The robot has a round light on its belly, and I want it to glow evenly, not show as a ring of dots.

The light comes from a board with 20 LEDs on a 28 mm radius and one in the middle, 1.5 W in all. In front of it is a printed disc with ten oval windows, which reach from 22 to 34.5 mm off the centre, and a 12 mm hole in the middle. Your part goes behind that disc, against its flat back. Two lugs stand out of the back with their inner faces 38 mm from the centre. A wall runs round that back, 44.5 mm from the centre. The LEDs' tops are 5.8 mm behind the disc's back. It's seen from a metre away, indoors. One piece.

Scattering the light is all this part does, so it can be a flat disc of opal acrylic. The laser leaves a clean edge on acrylic, and one piece needs no mould.

The diameter is 74 mm. The windows end 34.5 mm from the centre, which leaves a 2.5 mm rim all round for glue that nobody sees. The lugs are 1 mm clear on each side, so the sheet drops in between them and is centred to 1 mm along their line. Across that line they don't hold it, so it's set with an even 7.5 mm to the wall on both sides before the glue takes. It is left whole, so the same sheet also covers the hole in the middle.

I take 2 mm sheet. With the LEDs' tops 5.8 mm behind the disc's back, that leaves 3.8 mm of air to the LEDs, which sit about 9 mm apart on their ring. The more air, the softer the dots, so a thicker sheet would give some of that away. But 3.8 mm is too little: nearly three times as much light falls on the sheet right over an LED as midway between two, and the dots show. So I ask the designer of the front pelvis plate, whose hub carries both the board and the disc, to make the hub's wall 5.2 mm longer and to move the holes for the disc's screws out with it. The board stays where it is, so the LEDs' tops lie 11 mm behind the disc's back. Disc and sheet keep their shape, but the even glow depends on that longer wall. With 9 mm of air, about as much as the LEDs are apart, that difference falls to about 5%, and what stays is a soft fade to about half at the windows' ends. At 1.5 W heat is no concern.

The model, in FreeCAD:

```python
"""Belly diffuser. Opal sheet behind the disc's windows."""

import FreeCAD as App
import Part
from FreeCAD import Vector

DIFFUSER_D = 74
DIFFUSER_T = 2

sheet = Part.makeCylinder(DIFFUSER_D / 2, DIFFUSER_T)

result = sheet
Part.show(result)
```
